- Spacer that holds a spring balancer off the flat bar it hangs from.
- Datum: the bar's front face. The bar is 16 mm wide and 8 mm thick, with a tapped M6 hole.
- One M6 x 50 screw passes through the balancer's lug (12 mm between its seats) and the post into the bar.
- The lug has a round recess, 12.5 mm diameter and 1.6 mm deep, on the side toward the bar.
- Where the case passes the bar, its back is 29 mm behind the bottom of that recess. It must not touch the bar.
- Load: 38 N downward (the balancer's weight and its rope's pull), acting 6 mm beyond the post's end.
- In plain view above the bench. 200 a year.

The case sets the length. Its back lies 29 mm behind the lug's seat, so a 31 mm post leaves 2 mm between case and bar. The screw then has 50 - 12 - 31 = 7 mm of thread in the 8 mm bar.

A round spacer with a through hole is a turned part, here from 6061-T6, anodised. The bore is 6.6 mm for the M6 screw.

The base is 16 mm across, as wide as the bar, because the load tips the post there: 38 N x 37 mm = 1.4 N m, under 4 MPa. From 2 to 22 mm it tapers to 12 mm, which enters the lug's 12.5 mm recess and locates the balancer. Both ends have 0.3 mm chamfers.

The part in OpenSCAD (millimetres):

```openscad
// Post.

$fn = 96;

UPRIGHT_W = 16;
POST_D = 12;
POST_L = 31;
POST_TAPER = [2, 22];
CLEAR_6 = 6.6;  // ISO 273, medium
CHAMFER = 0.3;
eps = 0.01;

// A half section (radius, z) turned about z.
module turned(points) {
    rotate_extrude() polygon(points);
}

difference() {
    turned([
        [0, 0],
        [UPRIGHT_W / 2 - CHAMFER, 0],
        [UPRIGHT_W / 2, CHAMFER],
        [UPRIGHT_W / 2, POST_TAPER[0]],
        [POST_D / 2, POST_TAPER[1]],
        [POST_D / 2, POST_L - CHAMFER],
        [POST_D / 2 - CHAMFER, POST_L],
        [0, POST_L]
    ]);
    translate([0, 0, -eps]) cylinder(h = POST_L + 2 * eps, d = CLEAR_6);
}
```
